A motor-driven screw turns a robot thumb by way of a crank, and this nut joins the two. The screw is No. 4-40 stainless.

The nut slides without turning in a hard-coated aluminium bore, 8 mm in diameter. A slot 6.1 mm wide opens that bore towards the crank, whose shaft lies 16.3 mm from the screw's axis. The nut slides past a sleeve on that shaft, 16 mm in diameter. The crank blade is 2.5 mm thick. Its 2 mm pin sits at 12 mm radius and carries a hardened square block on each side of the blade, 4 × 4 mm and 1.7 mm thick.

The crank swings 38° either side of square to the screw. The screw can push or pull with 334 N. The bore leaves room for a nut 11 mm long. Greased, indoor use; we need 500 a year.

Over ±38° the pin's distance from the screw changes from 16.3 − 12 = 4.3 mm to 16.3 − 12 cos 38° = 6.8 mm. The nut must push the pin yet let it slide in and out, so it gets a cross slot 4.03 mm wide for the two blocks and a 2.6 mm slot for the blade.

The prongs reach 8.25 mm from the screw. They must not be longer, as the sleeve begins at 16.3 − 8 = 8.3 mm. At the ends of the swing they still cover 3.4 mm of each block, and the pressure is 334/(2 × 1.7 × 3.4) = 29 MPa. Prongs of 7 mm would end almost level with the pin.

Phosphor bronze runs well on both the stainless thread and the hard coat. Each half of the slot is 3.5 mm thick along the screw, which keeps bending at its root to about 200 MPa. The body is 7.96 mm in diameter and 11 mm long, milled and tapped; a 6 mm lug in the bore's slot stops it from turning.

The part in FreeCAD (millimetres):

```python
"""Long yoke nut."""

import FreeCAD as App
import Part
from FreeCAD import Vector

RUNNING = 0.03
LEAD_IN = 0.3
NUT_BORE = 8 + RUNNING
NUT_LUG = 6
HARD_COAT = 0.03
NUT_D = NUT_BORE - HARD_COAT - 0.04
SCREW_D = 2.845
YOKE_NUT = 11
SLIDE = (4, 1.7)
BLADE = 2.5
LONG_PRONGS = 8.25


def lead_in(at, out, d):
    """The chamfer at the mouth of a bore."""
    return Part.makeCone(d / 2 + LEAD_IN, d / 2 - LEAD_IN, 2 * LEAD_IN, at, -out)


tip = LONG_PRONGS

half, root = YOKE_NUT / 2, 2.1
barrel = Part.makeCylinder(NUT_D / 2, YOKE_NUT, Vector(0, 0, -half))
lug = Part.makeBox(NUT_LUG, tip + 1, YOKE_NUT, Vector(-NUT_LUG / 2, -1, -half))
lug = lug.makeFillet(0.3, [e for e in lug.Edges if abs(e.Length - YOKE_NUT) < 1e-6])
nut = barrel.fuse(lug).removeSplitter()

blade_slot = Part.makeBox(BLADE + 0.1, tip - root, YOKE_NUT, Vector(-BLADE / 2 - 0.05, root, -half))
slide_slot = Part.makeBox(10, tip - root, SLIDE[0] + RUNNING, Vector(-5, root, -(SLIDE[0] + RUNNING) / 2))
bore = Part.makeCylinder(SCREW_D / 2, YOKE_NUT, Vector(0, 0, -half))
for tool in (blade_slot, slide_slot, bore, lead_in(Vector(0, 0, -half), Vector(0, 0, -1), SCREW_D)):
    nut = nut.cut(tool)

result = nut.removeSplitter()
Part.show(result)
```
